A small geared motor sets a mower's cutting height through one pair of gears; this is the motor's gear. Datum: the gear's underside, z up along the shaft.

- Shaft: 6 mm, with a flat 2.5 mm from its axis, from z = 0 to 7. The gear must hold on it without a screw.
- Mating gear: acetal, module 1, 30 teeth, 20° pressure angle, teeth from z = 0 to 6, at 27 mm between centres.
- Screw heads on the motor's mount end at z = -1.6. The motor's boss round the shaft, 12 mm across, ends at z = -1.
- Torque 0.18 N·m at 200 rpm, in both directions, for some seconds at a time; up to 0.36 N·m for a moment when the lift jams.
- Inside a sealed housing; it should run quietly without added oil.
- 60,000 a year.

Centre distance and mate fix the teeth: 2 × 27 / 1 - 30 = 24, at module 1. The tooth force is 0.18 / 0.012 = 15 N, or about 13 MPa at the root of a 6 mm wide tooth when it acts at the tip, which is little for nylon. A jam doubles this to 30 N and about 25 MPa, still below the 40 MPa or so at which moist nylon yields.

I take PA6 because the mate is acetal. Unlike plastics run on each other with less wear and squeak than two alike. The teeth are thinned by 0.1 mm, so that the pair keeps backlash when the nylon swells.

The bore is 5.91 mm with a flat: the flat carries the torque and 0.09 mm of interference holds the gear on the shaft. In a jam the flat needs the grip's help. Alone, the half of it that bears, 1.66 by 6 mm, would take 0.36 / 0.00083 = 434 N, or 44 MPa, which is over the yield of moist nylon. The grip starts at some 6 MPa; with 2 MPa left once the nylon has relaxed, and a friction of 0.2, it still takes 0.11 N·m, and the flat sees about 30 MPa. That share is an estimate: first mouldings, aged warm and moist, must be jammed repeatedly and stay free of play. A ring-shaped recess from above leaves a 3 mm web between hub and toothed rim, so the walls cool evenly and the teeth stay round. The sprue lands on the flat underside, away from the teeth. Its stub is cut to 0.5 mm at most, as the motor's boss lies only 1 mm below.

The part in build123d (millimetres):

```python
"""Lift pinion."""

import math
from build123d import *

CUT = Mode.SUBTRACT
GRIP = 0.09  # interference of the shaft in the gear's bore
MODULE = 1
PINION_TEETH = 24
GEAR_W = 6


def slope(degrees):
    return math.tan(math.radians(degrees))


def polar(r, degrees, about=(0, 0)):
    return about[0] + r * math.cos(math.radians(degrees)), about[1] + r * math.sin(math.radians(degrees))


def outline(corners, inset=0, z=0):
    """A counter-clockwise polygon of (x, y, radius), moved inward by inset; z is a height or a function of x and y."""
    points, arcs = [Vector(c[0], c[1]) for c in corners], []
    for k, p in enumerate(points):
        a, b = (p - points[k - 1]).normalized(), (points[(k + 1) % len(points)] - p).normalized()
        turn = math.atan2(a.cross(b).Z, a.dot(b))
        left = Vector(-a.Y - b.Y, a.X + b.X) / (1 + a.dot(b))
        tip, r = p + left * inset, max(corners[k][2] - math.copysign(1, turn) * inset, 0.3) if corners[k][2] else 0
        run = r * math.tan(abs(turn) / 2)
        arcs.append((tip - a * run, tip + left.normalized() * math.copysign(r / math.cos(turn / 2) - r, turn), tip + b * run))
    arcs = [[Vector(p.X, p.Y, z(p.X, p.Y) if callable(z) else z) for p in arc] for arc in arcs]
    edges = []
    for k, arc in enumerate(arcs):
        edges += [Edge.make_three_point_arc(*arc)] if corners[k][2] else []
        edges.append(Edge.make_line(arc[2], arcs[(k + 1) % len(arcs)][0]))
    return Wire(edges)


def pin(xy, z0, z1, d, draft=0, at=Plane.XY):
    """A round pin of diameter d at z0, which narrows toward z1 (a negative draft widens)."""
    base = Plane(at.from_local_coords((xy[0], xy[1], z0)), x_dir=at.y_dir, z_dir=at.z_dir * math.copysign(1, z1 - z0))
    high = abs(z1 - z0)
    return Solid.make_cone(d / 2, d / 2 - high * slope(draft), high, base) if draft else Solid.make_cylinder(d / 2, high, base)


def turned(profile, xy=(0, 0)):
    """A solid of revolution about z from (radius, z) corners; a third number rounds its corner."""
    face = Face(Plane.XZ * outline([(*corner, 0)[:3] for corner in profile]))
    return Solid.revolve(face, 360, Axis.Z).translate((xy[0], xy[1], 0))


def block(xs, ys, zs):
    return Solid.make_box(abs(xs[1] - xs[0]), abs(ys[1] - ys[0]), abs(zs[1] - zs[0]), Plane((min(xs), min(ys), min(zs))))


JOURNAL_FLAT = 2.5
teeth = PINION_TEETH
bore = 6 - GRIP

pitch = MODULE * teeth / 2
base, root, tip = pitch * math.cos(math.radians(20)), pitch - 1.25 * MODULE, pitch + MODULE
involute = lambda r: math.tan(math.acos(min(base / r, 1))) - math.acos(min(base / r, 1))
half = lambda r: math.degrees((math.pi * MODULE / 2 - 0.1) / (2 * pitch) + involute(pitch) - involute(r))
radii = (root, pitch - 0.2 * MODULE, tip)
with BuildPart() as wheel:
    with BuildSketch():
        with BuildLine():
            for a in (k * 360 / teeth for k in range(teeth)):
                flanks = [[polar(r, a + s * half(r)) for r in radii] for s in (-1, 1)]
                add([Edge.make_three_point_arc(*f) for f in flanks])
                add([Edge.make_line(flanks[0][2], flanks[1][2]), Edge.make_line(flanks[1][0], polar(root, a + 360 / teeth - half(root)))])
        make_face()
    extrude(amount=GEAR_W)
    add(pin((0, 0), 0, GEAR_W, bore).cut(block((-4, 4), (JOURNAL_FLAT, 4), (-1, GEAR_W + 1))), mode=CUT)
    add(turned([(5.4, GEAR_W), (5.5, 3), (root - 2.5, 3), (root - 2.4, GEAR_W)]), mode=CUT)

result = wheel.part
```
